A small underwater vehicle has a pipe for a hull, and a domed plug seals each end. This part streamlines the end and stops the plug from being pushed into the pipe.

Heights are from the pipe's end face, outward.

- Pipe: 63 mm outside; its end face is a ring from 58.9 to 63 mm diameter.
- Plug, of ABS: a 58.3 mm collar fills the pipe's mouth, flush with its end face; beyond it, 53 mm diameter up to 13.5 mm, then tapering through radius 24.1 at 20, 18.4 at 30 and 11.9 at 38 to 7.5 at 42 mm, where it is flat.
- The plug has a groove all round at 8.5 mm, 3.4 wide, with a 51 mm floor.
- Water at 10 m pushes the plug inward with 260 N.
- Two countersunk M3 screws through the pipe's wall, 5.5 mm inboard of its end face, lock the plug. They come out first, with a 2 mm hex key.
- Plug and part then come off together for service, with a common screwdriver.
- Room: 60 mm beyond the pipe.
- Fresh and salt water; 10 a year.

The 260 N has to pass from the plug into the pipe's end. I glue the part over the plug: the straight 53 mm length, less the groove, offers π × 53 × 10.1 = 1,680 mm², so the glue sees 0.15 MPa. A headless M3 screw through a 2.5 mm side hole reaches 1 mm into the groove and keeps the part on the plug in handling. It can't stand in for the glue at 10 m: 260 N on 3 × 1 mm of the plug's ABS is 87 MPa, about twice what it bears. If the glue fails, the plug's two locking screws have to stop it, at 130 N each. While the glue holds, the flat rim bears on about 360 mm² of pipe, at 0.7 MPa.

Ten a year suits filament printing in PETG, standing on the rim so that this face comes out flat. The outside is an ogive 46 mm long that starts flush with the 63 mm pipe. The inside follows the plug with 0.25 mm of play for glue. The wall is nearly 5 mm at the rim and under 2 mm on the shoulder, which is enough because the plug fills it and takes the pressure.

Two notches in the rim, 8 mm wide and 1.5 high, take the screwdriver on opposite sides, so the closure draws out straight.

CAD program (CadQuery, mm):

```python
"""Cap. A fairing over the plug's dome. Its rim bears on the tube's end."""

import math
import cadquery as cq

HULL_R = 31.5
CAP_OUTLINE = [(31.5, 0), (30, 10), (26.3, 20), (20.7, 30), (14.5, 38), (8, 43.7), (0, 46)]  # radius, height
CAP_PIN_Z = 8.5
CAP_PIN_ANGLE = 18
CAP_PLAY, PRY_NOTCH = 0.25, (8, 1.5, 2.2)  # two notches for a screwdriver, in the rim's face at +x and -x: wide, high, deep
BOSS_D = 53
BOSS_L = 13.5
DOME = [(BOSS_D / 2, BOSS_L), (24.1, 20), (18.4, 30), (11.9, 38), (7.5, 42)]  # the plug fills the cap


def radial(angle):
    """A direction square to z."""
    return cq.Vector(math.cos(math.radians(angle)), math.sin(math.radians(angle)), 0)


CAP_PIN_WAY = radial(CAP_PIN_ANGLE)

inside = [(r + CAP_PLAY, z) for r, z in DOME]
socket, top = inside[0][0], DOME[-1][1] + CAP_PLAY
wide, high, deep = PRY_NOTCH

cap = (
    cq.Workplane("XZ")
    .moveTo(*CAP_OUTLINE[0])
    .spline(CAP_OUTLINE[1:], tangents=[(-0.06, 1), (-1, 0)], scale=False, includeCurrent=True)
    .polyline(
        [(0, top), (inside[-1][0], top), *reversed(inside[:-1]), (socket, 0.5), (socket + 0.5, 0)],
        includeCurrent=True,
    )
    .close()
    .revolve(360, (0, 0), (0, 1))
)

notch_x = HULL_R + (1 - deep) / 2
notches = (
    cq.Workplane("XY")
    .pushPoints([(-notch_x, 0), (notch_x, 0)])
    .box(deep + 1, wide, high, centered=(True, True, False))
)

pin_start = CAP_PIN_WAY * HULL_R + cq.Vector(0, 0, CAP_PIN_Z)
pin_hole = (
    cq.Workplane(cq.Plane(origin=pin_start, xDir=(0, 0, 1), normal=CAP_PIN_WAY * -1))
    .circle(2.5 / 2)
    .extrude(7)  # the pin forms its own thread
)

result = cap.cut(notches).cut(pin_hole)
```
